This housing encloses the motor controller and mounts at the end of a drone's arm, and guides cooling air past them. The motor itself is carried by the arm. The datum is where the upright motor axis meets the level arm axis. The arm is a 60.3 mm tube that comes from one side and ends 25 mm past the datum; two M4 bolts cross it level, 120 mm before the datum, 22 mm above and below its axis. The controller reaches 64 mm past the datum and is 84 mm wide. An air ring above and a guard below, each 159.2 mm across, end flush 38 mm over and under the datum. Each is held by four small radial screws at 50°, 125°, 235° and 310° from the outward direction, 29 mm up or down. A 46 mm lamp, 10 mm deep, faces outward from 72 mm. Expect rain, sun and a hand's push of 100 N when the arm is folded. Yearly need: 144.

Since the arm carries the thrust, the shell can be thin. I print it in PA12: drum, neck, cuff and lamp seat come out as one piece, and 144 a year don't pay for a mould with cores from three sides.

The drum is 162 mm across and 76 mm high with a 1.2 mm wall, which leaves 0.2 mm round the air ring and the guard. Both ends are open, so that air goes straight through and the motor mounts can be reached.

A hand's push goes into the cuff. It is bored to 60.7 mm, reaches back to 143 mm from the datum and has 2.15 mm of wall. Bosses round the two bolts give them flat seats 62 mm apart, sunk by 2 mm. A 72 mm square neck joins the cuff to the drum.

The lamp's seat is a cup of 46.4 mm bore with a 30 mm hole behind it for the lead.

The part in CadQuery (millimetres):

```python
"""Pod shell."""

import cadquery as cq

CLEAR = {3: 3.4, 4: 4.5, 5: 5.5, 6: 6.6, 8: 9.0}
ARM_SEAT = 60.5
POD_D, POD_H, POD_WALL = 162, 76, 1.2
NECK_X, NECK_W, CUFF_X, CUFF_D = -95, 72, -143, 65
CUFF_BOLT_X, CUFF_BOLT_Z, CUFF_BOLT_Y = -120, 22, 31
POD_SCREW_AZ, POD_SCREW_Z = (50, 125, 235, 310), 29
LAMP_D, LAMP_L, LAMP_X = 46, 10, 72
SIDES = (1, -1)


def rod(x, d, length):
    """A cylinder along X that starts at x."""
    return cq.Workplane("YZ", origin=(x, 0, 0)).circle(d / 2).extrude(length)


def neck(x, width, radius):
    """A square bar along X with rounded corners."""
    return (
        cq.Workplane("YZ", origin=(x, 0, 0))
        .rect(width, width)
        .extrude(40)
        .edges("|X")
        .fillet(radius)
    )


def pod_screws(azimuth):
    """The pair of screw holes through the pod wall at an azimuth."""
    return (
        cq.Workplane("YZ", origin=(POD_D / 2 - 3, 0, 0))
        .pushPoints([(0, z * POD_SCREW_Z) for z in SIDES])
        .circle(2.5 / 2)
        .extrude(4)
        .rotate((0, 0, 0), (0, 0, 1), azimuth)
    )


cuff_bolts = [(CUFF_BOLT_X, z * CUFF_BOLT_Z) for z in SIDES]

bosses = (
    cq.Workplane("XZ")
    .pushPoints(cuff_bolts)
    .slot2D(32, 19)
    .extrude(CUFF_BOLT_Y + 2, both=True)
)
pad = (
    cq.Workplane("XY")
    .box(20, 2 * (CUFF_BOLT_Y + 3.5), 14)
    .edges("|Y")
    .fillet(2)
    .translate((CUFF_BOLT_X - 11, 0, 0))
)

piece = (
    cq.Workplane("XY")
    .cylinder(POD_H, POD_D / 2)
    .union(neck(NECK_X, NECK_W, 9))
    .union(rod(CUFF_X, CUFF_D, NECK_X - CUFF_X))
    .union(bosses)
    .union(pad)
    .cut(cq.Workplane("XY").cylinder(POD_H, POD_D / 2 - POD_WALL))
    .cut(neck(NECK_X + 2, NECK_W - 3, 7.5))
    .cut(rod(CUFF_X, ARM_SEAT + 0.2, 60))
)

for side in SIDES:
    piece = piece.cut(
        cq.Workplane("XZ", origin=(0, side * CUFF_BOLT_Y, 0))
        .pushPoints(cuff_bolts)
        .circle(13 / 2)
        .extrude(-side * 3)
    )
piece = piece.cut(
    cq.Workplane("XZ")
    .pushPoints(cuff_bolts)
    .circle(CLEAR[4] / 2)
    .extrude(CUFF_BOLT_Y, both=True)
)

lamp = LAMP_X + LAMP_L
piece = (
    piece.union(rod(lamp, LAMP_D + 2 * 1.7, -(LAMP_L + 1.4)))
    .cut(rod(lamp, LAMP_D + 0.4, -LAMP_L))
    .cut(rod(lamp, 30, -20))
)

for a in POD_SCREW_AZ:
    piece = piece.cut(pod_screws(a))

result = piece
```
